At the front of each slide in a wafer robot, the main belt turns round a free-running pulley, and 600 shafts a year are needed to carry these. The pulley has an 8 mm bore and overhangs on one side of two flanged ball bearings, 8 mm in bore and 5 mm wide. They sit in a block, one from either end up to its flange, and take up 13 mm with the 3 mm gap between them. The belt's middle lies 13 mm from the nearer bearing face and pulls with 100 N. The pulley's hub rests against that bearing's inner ring, and an M3 set screw holds it, 3.5 mm from the ring. On the other side nothing else is mounted, yet the shaft must keep both bearings together; there the inner ring's rim is 10.6 mm across. Past the belt's middle, a fixed wall stands 8.5 mm away.

With a pulley on one side only, the shaft itself has to close the stack on the other. I turn it from stainless steel 303 bar with a head, 10.4 mm across and 2 mm thick. The head bears on the inner ring and stays inside its 10.6 mm rim, so it doesn't rub on the shield or outer ring. Pushing the pulley's hub against the other bearing and tightening the set screw then holds everything endways.

The 8 mm journal is 33 mm long and ends 1.5 mm from the wall. The belt acts 15.5 mm from the middle of the nearer bearing: 100 × 15.5 = 1550 N mm, or 31 MPa in bending, which is low for this steel.

A flat 0.5 mm deep takes the set screw. It runs from the free end to 0.5 mm before the bearing, so the ring sits on full round and the pulley slides off over any burr.

CAD program (CadQuery, mm):

```python
"""Idler shaft."""

import cadquery as cq

MAIN_BELT_Y = 16
BEARING_BLOCK_Y = 35.5
BEARING_SPAN = 13
SHAFT_D = 8
SHAFT_FLAT = 0.5
SHAFT_IN = 9


def turned(*profile):
    """Revolves a half section (radius, z) about z."""
    return cq.Workplane("XZ").polyline(profile).close().revolve(360, (0, 0, 0), (0, 1, 0))


def shaft_flat(z0, z1):
    """The cutter for a flat on the +x side of the shaft."""
    x0 = SHAFT_D / 2 - SHAFT_FLAT
    return (
        cq.Workplane("XY", origin=(x0, 0, z0))
        .box(SHAFT_D - x0, 2 * SHAFT_D, z1 - z0, centered=(False, True, False))
    )


r, inner, head = SHAFT_D / 2, SHAFT_IN - MAIN_BELT_Y, BEARING_BLOCK_Y + BEARING_SPAN / 2 - MAIN_BELT_Y
shaft = turned(
    (0, inner),
    (r - 0.5, inner),
    (r, inner + 0.5),
    (r, head),
    (r + 1.2, head),
    (r + 1.2, head + 1.5),
    (r + 0.7, head + 2),
    (0, head + 2),
)
shaft = shaft.cut(shaft_flat(inner, head - BEARING_SPAN - 0.5))

result = shaft
```
